Two of these carry the folding handle of a bait boat, one at each end of the hopper. Boat and bait weigh 12.5 kg, so each takes 62.5 N straight up.

Datum: the deck's surface under the pivot, X along the boat. The handle turns about X, 35 mm above the deck, and folds flat to either side. Its leg is 14 mm wide along X and 18 mm thick, and ends square, 9 mm beyond the pivot. The pivot is a headed 4 mm pin with 22 mm between head and clip.

Below, the deck has two 4.4 mm holes at Y = ±12. M4 machine screws come up through them and reach 7.5 mm above the surface. They must stand being undone and tightened again over years of hire.

There is 13.5 mm of room along X on either side of the pivot. The parts live outdoors in rain and sun, and we need 6,000 a year.

The leg needs support on both sides, so two cheeks rise from a base of 23 x 38 mm, inside the 27 mm of room. At the pivot the gap is 15 mm for the 14 mm leg, and the cheeks measure 21.5 mm over their outsides, within the pin's 22 mm.

Each cheek is 3.2 mm thick there and carries 31 N on a 4 mm pin, or 2.4 MPa. Glass-filled nylon has ample strength for that. The cheeks widen toward the deck, to resist a sideways pull on the handle.

A 2 mm web joins them up to 20 mm. The leg's square corner swings 12.7 mm below the pivot, down to 22.3 mm, and so clears it.

Screws cut into plastic would wear with repeated use. Two bosses, 11.2 mm across, therefore have blind holes from below for 8 mm heat-set M4 inserts. The pin's holes are 4.15 mm, formed by a slide.

CAD program (CadQuery, mm):

```python
"""Handle bracket."""

import math
import cadquery as cq

WALL = 3
DECK_Z = 196
HANDLE_Z = 231
HANDLE_LEG = 14
HANDLE_T = 18
HANDLE_PIN_HOLE = 4.15
HANDLE_SCREW_Y = 12
HANDLE_BASE = (23, 38)
HANDLE_CHEEK = 3.6
INSERT = (5.6, 8)


def tan(a):
    return math.tan(math.radians(a))


def post(d, z0, z1, draft=1):
    """A drafted round boss from its root at z0 to its tip at z1, where it is d across."""
    return cq.Solid.makeCone(d / 2 + (z1 - z0) * tan(draft), d / 2, z1 - z0, cq.Vector(0, 0, z0))


def rib(length, width, z0, z1, draft=1):
    """A drafted rib from its root at z0 to its tip at z1, where it is length by width."""
    grow = 2 * abs(z1 - z0) * tan(draft)
    return (
        cq.Workplane("XY", origin=(0, 0, z0))
        .rect(length + grow, width + grow)
        .workplane(offset=z1 - z0)
        .rect(length, width)
        .loft(ruled=True)
    )


def at_screws(solid):
    return cq.Workplane("XY").rarray(1, 2 * HANDLE_SCREW_Y, 1, 2).eachpoint(lambda loc: solid.moved(loc))


pivot, gap, half = HANDLE_Z - DECK_Z, HANDLE_LEG / 2 + 0.3, HANDLE_BASE[1] / 2 - 1

# Two cheeks, cut from one tapering block
cheeks = (
    cq.Workplane("YZ")
    .polyline([(-half, 1), (half, 1), (6, pivot + 7), (-6, pivot + 7)])
    .close()
    .extrude(HANDLE_BASE[0], both=True)
    .edges("|X and >Z")
    .fillet(5)
    .intersect(rib(2 * (gap + HANDLE_CHEEK) - 0.5, 2 * half + 2, 0, pivot + 8, 0.55))
    .cut(rib(2 * gap - 0.3, 2 * half + 2, pivot + 8, 0, 0.55))
)

base = cq.Workplane("XY").box(*HANDLE_BASE, WALL, centered=(True, True, False)).edges("|Z").fillet(1)
pin_hole = cq.Workplane("YZ").center(0, pivot).circle(HANDLE_PIN_HOLE / 2).extrude(HANDLE_BASE[0], both=True)

bracket = (
    cheeks.union(base)
    .union(rib(2 * gap + 2, 2, 1, pivot - HANDLE_T + 3))
    .union(at_screws(post(2 * INSERT[0], 1, INSERT[1] + 4.5)))
    .cut(at_screws(post(INSERT[0] - 0.1, -1, INSERT[1] + 2, 0.55)))
    .cut(pin_hole)
)

result = bracket
```
